- The front ends of a robot's two frame rails need closing and tying together, and a small camera needs a mount there.
- Datum: top of the base plate, on the centre line. The rails are steel tubes standing on the plate; their outer faces are 150 mm apart and their tops 50 mm up.
- The camera's bracket is 2 mm sheet, 68 mm wide, and starts 35 mm up. Two M4 screws from the front hold it, 44 mm apart and 45 mm up.
- The outer shell's inner face is 15 mm ahead of the rail ends and may sit 2.5 mm off.
- The camera is light, but its aim must survive door sills. Wet-mopped floors.
- 200 a year.

One flat plate does both jobs: S235, laser-cut, 158 x 60 x 4 mm, welded to the rail ends and the base plate and coated with them.

It is 8 mm wider than the rails' outer faces and 10 mm taller than their tops. This leaves a ledge at the sides and the top for a fillet weld, which also seals the tubes against mop water.

The 4 mm thickness comes from the screws. Two M4 threads are tapped straight into the plate and get nearly six turns, so there are no nuts to reach behind. The plate runs 15 mm above the screw line, so the bracket lies flat above and below its screws and keeps its angle.

Plate, bracket and a low screw head take about 8 mm of the 12.5 mm that is left when the shell sits badly. The upper corners are rounded to 5 mm.

CAD program (CadQuery, mm):

```python
"""Front panel, drawn lying down: y runs up from the top of the base plate, z forward from the rail ends.

PLATE_Z and CAMERA_FIX_Z are heights above the floor.
"""

import cadquery as cq

PLATE_Z = 30
PLATE_T = 3
PLATE_TOP = PLATE_Z + PLATE_T
FRONT_PANEL = (158, 60)
END_T = 4
CAMERA_PITCH = 44
CAMERA_FIX_Z = 78
SIDES = (1, -1)

panel = (
    cq.Workplane("XY")
    .box(*FRONT_PANEL, END_T, centered=(True, False, False))
    .edges("|Z and >Y")
    .fillet(5)
    .faces(">Z")
    .workplane(origin=(0, 0, END_T))
    .pushPoints([(s * CAMERA_PITCH / 2, CAMERA_FIX_Z - PLATE_TOP) for s in SIDES])
    .hole(4)
)

result = panel
```
